A fan holds a toy spider on the wall. This part closes the fan's chamber, carries its motor, and keeps the two rear leg shafts from being pulled out.

Datum: fan axis at the top of the chamber walls.

- Chamber: 32 × 32 mm inside. The impeller, 30 mm in diameter, ends 0.5 mm below the datum. Its air must leave upward.
- Motor: 8.5 × 16 mm, 3.8 g, shaft down, front face 0.65 mm up. It gives off 2.3 W; vanes on the impeller's back can draw cooling air down past it.
- Screws: 1.7 × 6 mm, in bosses 18.7 mm to each side.
- Leg shafts: one axis across the toy, 19.5 mm ahead and 2.9 mm up. Each has a neck 2.0 mm in diameter, 1.4 to 2.9 mm from the mid-line, behind a 3.6 mm head. Lugs round them rise up to 6.8 mm above the datum. Cross walls, 2.6 mm before and behind the shafts' axis, rise 2.4 mm above the datum; the rear one is the chamber's front wall.
- Pull on a leg: 90 N.
- Falls; 100,000 a year.

Motor seat, lid and shaft locks all mount from above, so one moulding does the three jobs with two screws. PA6 stands the motor's warmth and lets the snap fingers bend.

The lid is an octagon, 0.65 mm thick, which leaves the square chamber's four corners open for the air. A diagonal bar reaches 4 mm into each opening.

A tight sleeve would trap the motor's heat. Four ribs grip the can at 8.4 mm instead, and the sleeve stands 0.5 mm clear, so the impeller's back vanes can draw air down the gap. The temperature is still to be tested. Two fingers with 0.6 mm barbs hook over the motor's end and hold it in a fall.

In front, a bracket reaches over the shafts' heads and drops two forks into the necks. Their slots are 2.2 mm wide, so each laps the 3.6 mm head by 0.7 mm above and on both sides. Small pegs under the lid locate it between the chamber's walls.

CAD program (CadQuery, mm):

```python
"""Fan cover. Closes the fan's chamber but for its corners, where the air leaves past a bar. Four ribs hold the motor clear of its sleeve,
and a bracket carries the forks that lock the rear leg shafts. The origin is the toy's, with z up and the toy's front toward -y:
the brief's datum lies at (0, 41.5, 8.6)"""

import math
import cadquery as cq

WALL = 0.9
THIN = 0.65
DRAFT = 0.6  # degrees, on ribs, bosses and walls
PLAY = 0.2
SIDES = {"left": 1, "right": -1}
CLEAR_D = 2.0
BOSS_D = 3.6
LEG_Y, LEG_Z = (-49.5, -20, 0.5, 22), 11.5
SIDE_X = 16.8
SIDE_TOP = 8.6
CAN_GRIP = 0.1
CAN_SEAT = 2.8
JOURNAL_D = 4.6
TIP_D = 3.6
NECK_D = 2
KEEPER_X = (1.5, 2.6)
INNER_LUG = (2.7, 3.9)
OUTER_LUG = (15.2, SIDE_X)
BEARINGS = [(INNER_LUG, TIP_D + PLAY, -PLAY / 2, 1.2), (OUTER_LUG, JOURNAL_D + PLAY, PLAY / 2, 1.4)]  # lug, bore, its height over the axis, wall round it
LUG_TOP = LEG_Z + JOURNAL_D / 2 + PLAY + BEARINGS[1][3]
WEB_Y = (2.6, 2.6 + WALL)
RETAINER_TOP = LUG_TOP + THIN
SPINE_HALF = 2.7
FAN_Y = 41.5
CHAMBER = 32
FAN_MOTOR_D = 8.5
FAN_MOTOR_LENGTH = 16
FAN_MOTOR_Z, AIR_GAP, BARREL_HIGH = SIDE_TOP + THIN, 0.5, 11
FINGER, BARB = 2.2, (0.6, 1.5)  # two fingers hook over the motor's end: their width, a barb's reach and height
FAN_SCREWS, FAN_EAR = [(side * 18.7, FAN_Y) for side in SIDES.values()], 1.2


def rib(xs, ys, zs):
    """A drafted block that grows from the first z to the second, where it has the given sizes."""
    length = abs(zs[1] - zs[0])
    spread = 2 * length * math.tan(math.radians(DRAFT))
    foot = cq.Plane((sum(xs) / 2, sum(ys) / 2, zs[0]), (1, 0, 0), (0, 0, zs[1] - zs[0]))
    return cq.Workplane(foot).rect(abs(xs[1] - xs[0]) + spread, abs(ys[1] - ys[0]) + spread).extrude(length, taper=DRAFT)


def boss(at, zs, d):
    """A drafted round that grows from the first z to the second, where it has the diameter d."""
    length = abs(zs[1] - zs[0])
    foot_r = d / 2 + length * math.tan(math.radians(DRAFT))
    cone = cq.Solid.makeCone(foot_r, d / 2, length, cq.Vector(*at, zs[0]), cq.Vector(0, 0, zs[1] - zs[0]))
    return cq.Workplane(obj=cone)


def upright(at, zs, d):
    return cq.Workplane("XY", origin=(*at, zs[0])).circle(d / 2).extrude(zs[1] - zs[0])


def turned(points):
    """Revolves an outline about the z axis, given as (radius, z)."""
    return cq.Workplane("XZ").polyline(points).close().revolve(360, (0, 0), (0, 1))


def about(middle, size):
    return middle - size / 2, middle + size / 2


def rocker_forks(y):
    """Two forks that come down from the bracket's top into the necks of a pair of leg shafts; their pointed tips find the necks and the room between the cross walls"""
    half, tip, lead = WEB_Y[0] - 0.1, LEG_Z - TIP_D / 2 - 0.4, 0.3
    forks = (
        rib((KEEPER_X[0] + 0.05, KEEPER_X[1] - 0.05), about(y, 2 * half - 0.1), (LUG_TOP, tip))
        .faces("<Z")
        .edges()
        .chamfer(lead)
        .mirror("YZ", union=True)
    )
    neck = (
        cq.Workplane("YZ", origin=(0, y, LEG_Z - 2))
        .slot2D(4 + NECK_D + PLAY, NECK_D + PLAY, 90)
        .extrude(KEEPER_X[1] + 1, both=True)
    )
    wide = (NECK_D + PLAY) / 2 + lead
    narrow = wide - 1 / math.tan(math.radians(70))
    mouth = (
        cq.Workplane("YZ", origin=(0, y, tip))
        .polyline([(-wide, 0), (wide, 0), (narrow, 1), (-narrow, 1)])
        .close()
        .extrude(KEEPER_X[1] + 1, both=True)
    )
    return forks.cut(neck.union(mouth))


def finger_room():
    """The slot between the fan cover's fingers, from its underside up to their barbs"""
    return rib(about(0, FAN_MOTOR_D + 2 * AIR_GAP + 0.4), about(FAN_Y, FINGER + 0.4), (SIDE_TOP, FAN_MOTOR_Z + FAN_MOTOR_LENGTH + 0.1))


def bracket_room():
    """The room under the fan cover's bracket, for the rear leg shafts' lugs"""
    return rib(about(0, 4 * SPINE_HALF), (LEG_Y[3] - 2 * WEB_Y[1], FAN_Y - CHAMBER / 2 + PLAY + 0.1), (SIDE_TOP, LUG_TOP))


r, bore_r, middle, front = (FAN_MOTOR_D - CAN_GRIP) / 2, FAN_MOTOR_D / 2 + AIR_GAP, (0, FAN_Y), FAN_Y - CHAMBER / 2 + PLAY
top, tip = FAN_MOTOR_Z + BARREL_HIGH, FAN_MOTOR_Z + FAN_MOTOR_LENGTH + 0.1 + BARB[1]
seat = turned([(0, FAN_MOTOR_Z), (r, FAN_MOTOR_Z), (r, FAN_MOTOR_Z + CAN_SEAT), (r + 0.05, top - 1), (r + 0.4, top), (0, top)])
lead_in = turned([(0, tip - BARB[1] + 0.3), (r - BARB[0], tip - BARB[1] + 0.3), (r + 0.5, tip), (0, tip)])

plate = (
    cq.Sketch()
    .regularPolygon(SIDE_X / math.cos(math.radians(22.5)), 8, 22.5)
    .rect(1.3 * CHAMBER, 1.2, -45)
    .rect(1.3 * CHAMBER, 1.2, 45)
    .push([(0, front - FAN_Y - 1)])
    .rect(2 * CHAMBER, 2, mode="s")
    .reset()
    .clean()
)
cover = cq.Workplane("XY", origin=(*middle, SIDE_TOP)).placeSketch(plate).extrude(THIN)
cover = (
    cover.union(rib(about(0, 2 * SPINE_HALF), (LEG_Y[3] - WEB_Y[0] - 0.1, front + 0.1 + WALL), (SIDE_TOP, RETAINER_TOP)))
    .cut(bracket_room())
    .union(rib(about(0, THIN), (front + WALL, front + 4), (FAN_MOTOR_Z, LUG_TOP - 1)))
    .union(rocker_forks(LEG_Y[3]))
    .union(boss(middle, (FAN_MOTOR_Z, top), 2 * (bore_r + 0.1 + THIN)))
)
for way in (-1, 1):
    cover = cover.union(rib((way * bore_r, way * (bore_r + 1.1)), about(FAN_Y, 2 * FINGER), (FAN_MOTOR_Z, top)))
cover = cover.cut(boss(middle, (top, SIDE_TOP), 2 * bore_r))
for turn in (45, 135):
    cover = cover.union(
        cq.Workplane("XY", origin=(*middle, SIDE_TOP))
        .transformed(rotate=(0, 0, turn))
        .box(2 * bore_r + THIN, WALL, top - SIDE_TOP, centered=(True, True, False))
    )
cover = cover.cut(upright(middle, (SIDE_TOP, FAN_MOTOR_Z), FAN_MOTOR_D - 2)).cut(seat.translate((*middle, 0)))
for way in (-1, 1):
    cover = cover.union(rib((way * (FAN_MOTOR_D / 2 - BARB[0]), way * (bore_r + 1)), about(FAN_Y, FINGER), (top, tip)))
cover = cover.cut(lead_in.translate((*middle, 0))).cut(finger_room())
for side, (x, y) in zip(SIDES.values(), FAN_SCREWS):
    ear = cq.Workplane("XY", origin=(x - side * 1.5, y, SIDE_TOP)).slot2D(2 * 1.5 + BOSS_D, BOSS_D).extrude(FAN_EAR)
    cover = cover.union(ear).cut(upright((x, y), (SIDE_TOP, SIDE_TOP + FAN_EAR), CLEAR_D))
    for aside in (-1, 1):  # pegs that locate it between the walls
        cover = cover.union(boss((side * (CHAMBER / 2 - 0.6), FAN_Y + aside * 6.8), (SIDE_TOP, SIDE_TOP - 0.9), 1))

result = cover
```
